- This upright shaft swings a wafer-handling arm through 86°, to and fro, and carries the arm's suction up its middle.
- Heights from the lower face of its bearing housing:
  - two 688 bearings (8 × 16 × 5) at 0 to 5 and 83.5 to 88.5 mm, with inner rings that must sit tight
  - a 9.5 mm housing bore between them
  - drive pulley, bore 8, pitch diameter 38.2, from -18.5 to -2.5 mm, the middle of its belt at -14 mm, its M3 set screw at -6 mm
  - crank, bore 8, from 91 to 103 mm, its M3 set screw at 97 mm, on the same side
- A hose barb with a 3 mm long M3 thread at each end; barb bore 1.2 mm.
- Torque: 0.9 N·m at the motor's stall.
- Clean room, -80 kPa inside; 120 a year.

The air passage decides the material: stainless 303 won't rust inside, where no coating would reach, and it turns well.

The shaft is 122 mm long, from -19 to 103 mm. Both bearing seats are ground to 8.005 mm for tight inner rings. Everywhere else it's 7.98 mm, so bearings, pulley and crank slide on without scraping.

A 2.5 mm bore runs right through. It has over four times the area of the barbs' 1.2 mm passage, and it's also the core size for M3, so each end only needs threading, 4.5 mm deep.

Two flats, 0.5 mm deep and 7 mm long, lie under the set screws at -6 and 97 mm. They take the torque without raising burrs that would jam the hubs. Reckoned as a 7.5 mm tube with a 3 mm bore, the weakest section sees about 11 MPa of shear at stall. The belt then pulls with at least 47 N, 16.5 mm below the middle of the lower bearing, and bends the shaft there with about 16 MPa or more. Both are small for 303, which yields at about 200 MPa.

CAD program (FreeCAD, mm):

```python
"""Crank shaft. The lower face of its bearing housing is at z = 113."""

import FreeCAD as App
import Part
from FreeCAD import Vector

IN_BEARING = 0.005
SLIP = 0.02
FLAT_L = 7
BARB_THREAD = 4.5
CRANK_Z = (204, 216)
HOUSING_Z = (113, 201.5)
PICKUP_BELT_Z = 99
CRANK_FOOT = PICKUP_BELT_Z - 5
UP = Vector(0, 0, 1)
DOWN = Vector(0, 0, -1)


def block(x, y, z):
    return Part.makeBox(x[1] - x[0], y[1] - y[0], z[1] - z[0], Vector(x[0], y[0], z[0]))


def span(width, middle=0):
    return middle - width / 2, middle + width / 2


def turned(profile):
    """Revolves (radius, z) points about the Z axis."""
    points = [Vector(r, 0, z) for r, z in profile]
    face = Part.Face(Part.makePolygon(points + points[:1]))
    return face.revolve(Vector(0, 0, 0), UP, 360)


def stepped(start, *steps, edge=0.3):
    """A shaft from z = start through (diameter, z) steps, chamfered at both ends."""
    points, z = [], start
    for d, end in steps:
        points, z = points + [(d / 2, z), (d / 2, end)], end
    first, last = points[0][0], points[-1][0]
    return turned([(0, start), (first - edge, start), (first, start + edge), *points[1:-1], (last, z - edge), (last - edge, z), (0, z)])


shaft = stepped(CRANK_FOOT, (8 - SLIP, HOUSING_Z[0]), (8 + IN_BEARING, HOUSING_Z[0] + 5), (8 - SLIP, HOUSING_Z[1] - 5), (8 + IN_BEARING, HOUSING_Z[1]), (8 - SLIP, CRANK_Z[1]))
for z in (PICKUP_BELT_Z + 8, sum(CRANK_Z) / 2):
    shaft = shaft.cut(block((-5, -3.5), span(8), span(FLAT_L, z)))
shaft = shaft.cut(Part.makeCylinder(2.5 / 2, CRANK_Z[1] - CRANK_FOOT, Vector(0, 0, CRANK_FOOT), UP))
for z, way in ((CRANK_FOOT, UP), (CRANK_Z[1], DOWN)):
    shaft = shaft.cut(Part.makeCylinder(3 / 2, BARB_THREAD, Vector(0, 0, z), way))

result = shaft
Part.show(result)
```
